- Hangs the worm box of a turntable drive under an aluminium deck and lets its belt be tensioned.
- Datum: the box's vertical output axis and the deck's underside, which may be tapped.
- Worm box: 80 × 80 mm, its top face 14 mm below the deck so that the pulleys are level. On that face are a spigot 55 mm in diameter and 2.5 mm high, and four M6 threads on a 65 mm circle, on the face's centre lines.
- Motor: 57 mm square, beginning 55 mm left of the axis and centred 30 mm in front of it, 14.5 mm under the deck.
- Belt: runs forward to the spindle, 90.5 mm below the deck. The box must move 7 mm either way along it, to pass the belt over the pulleys' flanges and to tighten it.
- Load: 98 N of belt pull at the drive's peak, 20 N of weight.
- Room: 50 mm in front of and behind the axis, adjustment included.
- Once the box is on, work is from below only.
- 100 a year.

The box's screws enter from above, yet its face is only 14 mm under the deck. A hat section solves this: its floor carries the box and leaves 12 mm above, for a 1 mm ring and the 6 mm heads. It is 2 mm DC01, laser cut, bent four times and zinc plated, so it needs no tools of its own.

- **Floor:** a 55.2 mm hole centres the spigot. The hat is 84 mm wide inside, so all four M6 heads end 2.5 mm short of the bends. Straight on the floor, they don't surely sit flat: the spigot stands 0.5 mm above the floor, and the 10 mm heads have no gap to it, as 32.5 − 5 = 27.5 mm is its radius. Knurled heads, up to 10.22 mm wide, strike it by 0.11 mm. So a loose 1 mm ring lies under the heads, laser cut from DC01 and zinc plated, 55.2 mm inside and 78 mm outside, with the same four 6.6 mm holes: it lifts them 0.5 mm clear of the spigot and leaves 11 mm above for them. The ring is a part of its own; the model below is the bracket alone.
- **Slots:** 4.5 mm wide with 14 mm of travel along the belt. They lie 56 mm from the axis, 16 mm outside the box, where a key passes it from below.
- **Three slots, not four:** the motor covers the front left corner, so no key could reach a screw there.
- **Strength:** the belt's moment is 98 × 0.0905 = 8.9 N m. The right-hand pair of screws, 44 mm apart, would take it alone with 8.9/0.044 = 200 N on the one that is pulled.

The model, in FreeCAD:

```python
"""Table motor bracket. With a mount for a worm box 030."""

import math

import FreeCAD as App
import Part
from FreeCAD import Vector

CLEARANCE = {3: 3.4, 4: 4.5, 5: 5.5, 6: 6.6, 8: 9}
THICK_SHEET = 2
RIM_Z = 168
TABLE_X, TABLE_Y = -80.5, 25
BEARING_7205 = (25, 52, 15, 33.6)
BEARING_W = BEARING_7205[2]
SPACER_L = 35
STACK_TOP = RIM_Z - 1
STACK_FOOT = STACK_TOP - 2 * BEARING_W - SPACER_L
COLLAR_L = 10
TABLE_PULLEY_Z = STACK_FOOT - COLLAR_L
BELT_PITCH = 5
PITCH_LINE = 0.57
MOTOR_TEETH = 20
TABLE_TEETH = 60
TABLE_BELT_L = 410
PULLEY_GAP = 4
BRACKET_FLANGE, TAKE_UP = 20, 14
TABLE_BRACKET_L, TABLE_BRACKET_INSIDE, TABLE_SLOTS = 80, 84, (112, 44)
BOX_H = 58
BOX_SPIGOT_D = 55
BOX_PCD = 65


def pulley_radius(teeth):
    """Outside radius of a 5M pulley."""
    return teeth * BELT_PITCH / (2 * math.pi) - PITCH_LINE


def centre_distance(teeth, belt_length):
    """From the motor's pulley to the driven one."""
    free = belt_length - (teeth + MOTOR_TEETH) * BELT_PITCH / 2
    return (free + math.sqrt(free**2 - 8 * (pulley_radius(teeth) - pulley_radius(MOTOR_TEETH)) ** 2)) / 4


GEARBOX = Vector(TABLE_X, TABLE_Y + centre_distance(TABLE_TEETH, TABLE_BELT_L), TABLE_PULLEY_Z + PULLEY_GAP + BOX_H / 2)
TABLE_BRACKET_DEEP = RIM_Z - GEARBOX.z - BOX_H / 2


def circle_of(pcd, count, start=0):
    return [(pcd / 2 * math.cos(math.radians(start + 360 * k / count)), pcd / 2 * math.sin(math.radians(start + 360 * k / count))) for k in range(count)]


def corners_of(x_span, y_span, centre=(0, 0)):
    return [(centre[0] + i * x_span / 2, centre[1] + j * y_span / 2) for i in (-1, 1) for j in (-1, 1)]


def edges_at(shape, places):
    """Edges along Y, centred on y = 0, through the given (x, z) places."""
    return [e for e in shape.Edges if any(e.CenterOfMass.distanceToPoint(Vector(x, 0, z)) < 1e-3 for x, z in places)]


def folded(thickness, inside, depth, length):
    """Folded sheet with a flange on each side; the inside radius is one thickness."""
    inner = inside / 2
    outer = inner + thickness
    edge = outer + BRACKET_FLANGE
    floor = thickness - depth
    outline = [
        (-edge, 0), (-inner, 0), (-inner, floor), (inner, floor), (inner, 0), (edge, 0),
        (edge, -thickness), (outer, -thickness), (outer, -depth),
        (-outer, -depth), (-outer, -thickness), (-edge, -thickness),
    ]
    points = [Vector(x, -length / 2, z) for x, z in outline]
    sheet = Part.Face(Part.makePolygon(points + points[:1])).extrude(Vector(0, length, 0))
    outside_bends = [(-inner, 0), (inner, 0), (-outer, -depth), (outer, -depth)]
    inside_bends = [(-outer, -thickness), (outer, -thickness), (-inner, floor), (inner, floor)]
    sheet = sheet.makeFillet(2 * thickness, edges_at(sheet, outside_bends))
    return sheet.makeFillet(thickness, edges_at(sheet, inside_bends))


def slot(x, y, travel, width, depth):
    """Cutter for a slot along Y, from z = 0 down."""
    r, h = width / 2, travel / 2
    a, b = Vector(x + r, y - h, 0), Vector(x + r, y + h, 0)
    c, d = Vector(x - r, y + h, 0), Vector(x - r, y - h, 0)
    wire = Part.Wire([
        Part.LineSegment(a, b).toShape(),
        Part.Arc(b, Vector(x, y + h + r, 0), c).toShape(),
        Part.LineSegment(c, d).toShape(),
        Part.Arc(d, Vector(x, y - h - r, 0), a).toShape(),
    ])
    return Part.Face(wire).extrude(Vector(0, 0, -depth))


TABLE_SLOT_PLACES = corners_of(*TABLE_SLOTS)[1:]  # the motor lies under the fourth corner

length = TABLE_BRACKET_L
inside = TABLE_BRACKET_INSIDE
depth = TABLE_BRACKET_DEEP
spigot = BOX_SPIGOT_D
holes = circle_of(BOX_PCD, 4)
hole_d = CLEARANCE[6]  # a loose 1 mm ring, a part of its own, keeps the screw heads off the spigot
slots = TABLE_SLOT_PLACES

bracket = folded(THICK_SHEET, inside, depth, length)
cutters = [Part.makeCylinder(spigot / 2 + 0.1, depth, Vector(0, 0, -depth))]
cutters += [Part.makeCylinder(hole_d / 2, depth, Vector(x, y, -depth)) for x, y in holes]
cutters += [slot(x, y, TAKE_UP, CLEARANCE[4], depth) for x, y in slots]
bracket = bracket.cut(cutters)

result = bracket
Part.show(result)
```
